Background: a sprung pin with a stepped body slides in an aluminium gripper housing. This bush guides it, stops it at the top, and can be replaced when worn. Heights count from the floor of its seat.
- Seat: 13.5 mm bore, open at the top, which is at 29 mm.
- Pin: 10.9 mm skirt below, 7.9 mm shank above; the shoulder between them must stop at 23 mm.
- The skirt travels down to the floor.
- A radial M3 set screw at 26 mm reaches in to 6 mm from the bush's axis and has to retain it.
- The spring pushes the pin up against the stop with 27 N, and with up to 50 N when pressed.
- Millions of strokes with little grease, in dusty air.
- Three to a gripper, 1,200 a year.

A hardened pin on scarce grease wants a bearing metal, so this is phosphor bronze, turned from bar. It is nickel-plated on the outside only: both bores are plugged in the bath, so that the pin runs on bare bronze.

It has two bores, 11 mm up to the stop at 23 mm and 8 mm above it. Both are cut with the outside in one chucking, because a pin with two diameters binds if they are out of line.

The outside is 13.47 mm, a slide fit that a fitter can pull. The set screw enters a groove 3.1 mm wide and 12 mm in diameter. It lies above the stop, where the small bore leaves 2 mm of bronze under it; beside the skirt the whole wall is only about 1.2 mm. At 29.4 mm long, the bush stands 0.4 mm above the housing.

The model, in FreeCAD:

```python
"""Star bush."""

import FreeCAD as App
import Part
from FreeCAD import Vector

SMALL_EDGE = 0.3
PIN_D = 8
SKIRT_D = 11
SKIRT_Z = 61
BUSH_D, BUSH_PLAY, BUSH_L, BUSH_Z = 13.5, 0.03, 29.4, 38
BUSH_GROOVE_D, BUSH_GROOVE_W = 12, 3.1
SET_SCREW_Z = 64


def section(points):
    """A turned piece's half section, from (radius, height) points."""
    corners = [Vector(r, 0, z) for r, z in points]
    return Part.Face(Part.makePolygon(corners + corners[:1]))


out, bore, skirt, shoulder = (BUSH_D - BUSH_PLAY) / 2, PIN_D / 2, SKIRT_D / 2, SKIRT_Z - BUSH_Z
groove = SET_SCREW_Z - BUSH_Z - BUSH_GROOVE_W / 2, SET_SCREW_Z - BUSH_Z + BUSH_GROOVE_W / 2
bush = section([
    (bore, shoulder + SMALL_EDGE), (bore + SMALL_EDGE, shoulder), (skirt, shoulder), (skirt, SMALL_EDGE), (skirt + SMALL_EDGE, 0),
    (out - SMALL_EDGE, 0), (out, SMALL_EDGE), (out, groove[0]), (BUSH_GROOVE_D / 2, groove[0]),
    (BUSH_GROOVE_D / 2, groove[1]), (out, groove[1]), (out, BUSH_L - SMALL_EDGE),
    (out - SMALL_EDGE, BUSH_L), (bore + SMALL_EDGE, BUSH_L), (bore, BUSH_L - SMALL_EDGE)]).revolve(Vector(0, 0, 0), Vector(0, 0, 1), 360)

result = bush
Part.show(result)
```
